Carriage plate under a clamping jaw, which runs on two rails. Datum: on the jaw's foot, at the middle of its thickness and midway between the rails; x away from the work, y across.
- Below: four ball carriages, 61.4 long and 34 wide, at x = 0 and 66, y = ±70. Each has four M4 threads, ±13 mm from its centre both ways.
- Above: the jaw, 76 mm thick along x, with M8 threads at (±22, ±40), screwed from below.
- Behind the jaw: its clevis, 50 mm wide about y = 0, from x = 38 to 132. It reaches 16 mm below the jaw's foot.
- A 12 mm sensor at y = −103, its face 1.5 mm under the plate, must see the tail when the jaw is open. It then stands at x = 97.3.
- Load: up to 15 kN through the jaw, which tips the plate with about 0.5 kN m about y.
- Moving mass should be low. Dust.
- 800 a year.

The tipping moment goes into carriages 66 mm apart: 500 / 0.066 = 7.6 kN, or 3.8 kN on each of two, and about 1 kN on each M4 screw.

I mill the plate from 15 mm aluminium 6061-T6. The thickness is shared out at the M4 screws: their heads sink 7.5 mm, clear of the jaw, and 7.5 mm stays under them. The M8 screws pass the full 15 mm from below, between the carriages.

Behind the jaw only the carriages need covering. So the plate is a U: a bar 74 mm wide under the jaw, and two legs back to x = 100. The gap between them, 96 mm wide, saves mass and makes room for the clevis, which reaches 1 mm below the plate. It clears each leg by 23 mm and the bar by 1 mm.

At the tail each leg has an ear out to y = ±110, and one of them comes over the sensor, to 2.7 mm past its middle. The inner corners have 10.5 mm radii for a 20 mm cutter.

The model, in build123d:

```python
"""Slide. The brief's datum lies at x = -116, z = 211 here, on the plate's top."""

import math
from typing import NamedTuple
from build123d import *

PITCH = {3: 0.5, 4: 0.7, 5: 0.8, 6: 1, 8: 1.25, 10: 1.5, 12: 1.75, 16: 2, 20: 2.5, 24: 3}  # ISO 261 coarse
CLEARANCE = {3: 3.4, 4: 4.5, 5: 5.5, 6: 6.6, 8: 9, 10: 11, 12: 13.5, 16: 17.5, 20: 22, 24: 25}  # ISO 273
COUNTERBORE = {4: 8, 5: 10, 6: 11, 8: 15, 10: 18, 12: 20, 16: 26, 20: 33, 24: 50}
WAYS = {"+X": (1, 0, 0), "-X": (-1, 0, 0), "+Y": (0, 1, 0), "-Y": (0, -1, 0), "+Z": (0, 0, 1), "-Z": (0, 0, -1)}
CENTRE = ((0, 0),)
HANGING = (Align.CENTER, Align.CENTER, Align.MAX)
SMALLEST_CORE = 70  # smaller bores are cast solid


class Side(NamedTuple):
    """A face that looks along an axis. Spots on it are (y, z), (x, z) or (x, y), counted from its centre."""
    way: str
    at: float
    centre: tuple = (0, 0)
    lean: float = 0  # about y

    @property
    def normal(self):
        return Vector(WAYS[self.way]).rotate(Axis.Y, self.lean)

    def point(self, spot=(0, 0)):
        xyz = [self.centre[0] + spot[0], self.centre[1] + spot[1]]
        xyz.insert("XYZ".index(self.way[1]), self.at)
        return Vector(xyz).rotate(Axis.Y, self.lean)

    def plane(self, spot=(0, 0)):
        across = Vector(0, 1, 0) if self.way[1] == "X" else Vector(1, 0, 0).rotate(Axis.Y, self.lean)
        return Plane(self.point(spot), across, self.normal)

    def place(self, spot=(0, 0)):
        return self.plane(spot).location

    def out(self, by):
        return self._replace(at=self.at + by * (1 if self.way[0] == "+" else -1))

    def back(self, by=0):
        """The face on the other side of a wall of that thickness."""
        return self.out(-by)._replace(way=("-" if self.way[0] == "+" else "+") + self.way[1])

    def about(self, *centre):
        return self._replace(centre=centre)


class Holes(NamedTuple):
    """Drilled holes. tap: depth of thread; head: diameter and height of a counterbore above the side."""
    side: Side
    spots: tuple
    d: float
    depth: float
    tap: float = 0
    head: tuple = ()
    ream: bool = False
    through: bool = False
    fine_pitch: float = 0

    @property
    def pitch(self):
        return self.fine_pitch or PITCH[self.d]


class Bore(NamedTuple):
    """A milled seat. open: what is already free in its floor; lead: its lead-in chamfer; ground: a fit too large for the boring head."""
    side: Side
    d: float
    depth: float
    open: float = 0
    lead: float = 1
    through: bool = False
    ground: bool = False


class Bolts(NamedTuple):
    """A screwed joint: the heads bear on the side, sunk so far, and the thread starts grip below it."""
    side: Side
    spots: tuple
    size: int
    length: float
    grip: float
    sunk: float = 0
    wall: float = 0  # of the tapped piece, where the thread goes right through

    @property
    def clear(self):
        head = (COUNTERBORE[self.size], self.sunk) if self.sunk else ()
        return Holes(self.side, self.spots, CLEARANCE[self.size], self.grip, head=head, through=True)

    @property
    def tapped(self):
        face, pitch = self.side.out(-self.grip), PITCH[self.size]
        if self.wall:
            return Holes(face, self.spots, self.size, self.wall, tap=self.wall, through=True)
        tap = math.ceil(self.length - self.grip + 1.6 * pitch)
        return Holes(face, self.spots, self.size, tap + math.ceil(2 * pitch), tap=tap)


def grid(first, second):
    return tuple((u, v) for u in first for v in second)


def both_sides(half):
    """An outline that is symmetric about its first coordinate's axis."""
    return (*half, *((p[0], -p[1], *p[2:]) for p in reversed(half) if p[1]))


def outline(side, corners, smooth=False):
    """A sketch on a side: a closed spline, or a polygon whose corners may carry a radius."""
    plane = side.plane()
    points = [plane.to_local_coords(side.point(c)) for c in corners]
    points = [Vector(p.X, p.Y) for p in points]
    with BuildSketch(plane) as sketch:
        with BuildLine():
            if smooth:
                add(Edge.make_spline(points, periodic=True, parameters=list(range(len(points) + 1))))
            else:
                Polyline(points, close=True)
        make_face()
        for point, corner in zip(points, corners):
            if len(corner) > 2:
                fillet(sketch.vertices().sort_by_distance(point)[0], corner[2])
    return sketch.sketch.face()


def slab(side, corners, depth, mode=Mode.ADD, smooth=False):
    extrude(outline(side, corners, smooth), depth, dir=-side.normal, mode=mode)


def boss(side, d, depth, spots=CENTRE, mode=Mode.ADD, foot=None):
    """Round bosses from a side inward; foot: their diameter at that depth."""
    with Locations(*[side.place(spot) for spot in spots]):
        if foot is None:
            Cylinder(d / 2, depth, align=HANGING, mode=mode)
        else:
            Cone(foot / 2, d / 2, depth, align=HANGING, mode=mode)


def sink(side, d, depth, spots=CENTRE, foot=None):
    boss(side, d, depth, spots, Mode.SUBTRACT, foot)


def spin(corners, side=Side("+Z", 0), mode=Mode.ADD):
    """Revolves corners (radius, height above the side) about the side's normal."""
    plane = side.plane()
    revolve(side.place() * outline(Side("-Y", 0), corners), Axis(plane.origin, plane.z_dir), mode=mode)


def machine(features, stock=0):
    """Cuts seats and holes; with stock, only cores the large seats, as they are cast."""
    for f in features:
        if isinstance(f, Bore) and stock:
            if f.d >= SMALLEST_CORE and f.depth + stock > 0:
                sink(f.side.out(stock), f.d - 2 * stock, f.depth + 2 * stock * f.through)
        elif isinstance(f, Bore):
            mouth = [(f.d / 2, -f.lead), (f.d / 2 + f.lead, 0)] if f.lead else [(f.d / 2, 0)]
            spin([(0, 0), (0, -f.depth), (f.d / 2, -f.depth), *mouth], f.side, Mode.SUBTRACT)
        elif not stock:
            depth = f.depth + f.through
            corners = [(0, -depth), (f.d / 2, -depth), (f.d / 2, 0)]
            if f.tap and not f.through:
                core = (f.d - f.pitch) / 2
                corners[1:2] = [(core, -depth), (core, -f.tap), (f.d / 2, -f.tap)]
            corners += [(f.head[0] / 2, 0), (f.head[0] / 2, f.head[1]), (0, f.head[1])] if f.head else [(0, 0)]
            hole = Solid.revolve(outline(Side("-Y", 0), corners), 360, Axis.Z)
            add([f.side.place(spot) * hole for spot in f.spots], mode=Mode.SUBTRACT)


GRIP_BACK = 78
BEAM = 80
GRIP_FRONT = GRIP_BACK + BEAM
GRIP_PLATE_T = 10
BED = Side("+Z", GRIP_FRONT + GRIP_PLATE_T)
RAIL_Y = 70
RUNNER_H = 28
JAW_CLEVIS = 78
JAW_T = 76
SLIDE_T = 15
SLIDE = BED.out(RUNNER_H + SLIDE_T).about(-JAW_CLEVIS - JAW_T / 2, 0)
SLIDE_PLAN = both_sides(((-37, 91, 4), (80, 91, 10.5), (80, 110, 4), (100, 110, 4), (100, 48, 4), (37, 48, 10.5)))  # the 'open' sensor sees a flag at its tail
RUNNER_SPOTS = grid((0, 66), (-RAIL_Y, RAIL_Y))
RUNNER_BOLTS = Bolts(SLIDE.out(-7.5), tuple((x + u, y + v) for x, y in RUNNER_SPOTS for u, v in grid((-13, 13), (-13, 13))), 4, 12, 7.5, 7.5)
JAW_BOLTS = Bolts(SLIDE.back(SLIDE_T), grid((-22, 22), (-40, 40)), 8, 30, SLIDE_T)
side = SLIDE
corners = SLIDE_PLAN
thickness = SLIDE_T
cuts = (RUNNER_BOLTS.clear, JAW_BOLTS.clear)

with BuildPart() as piece:
    slab(side, corners, thickness)
    machine(cuts)

result = piece.part
```
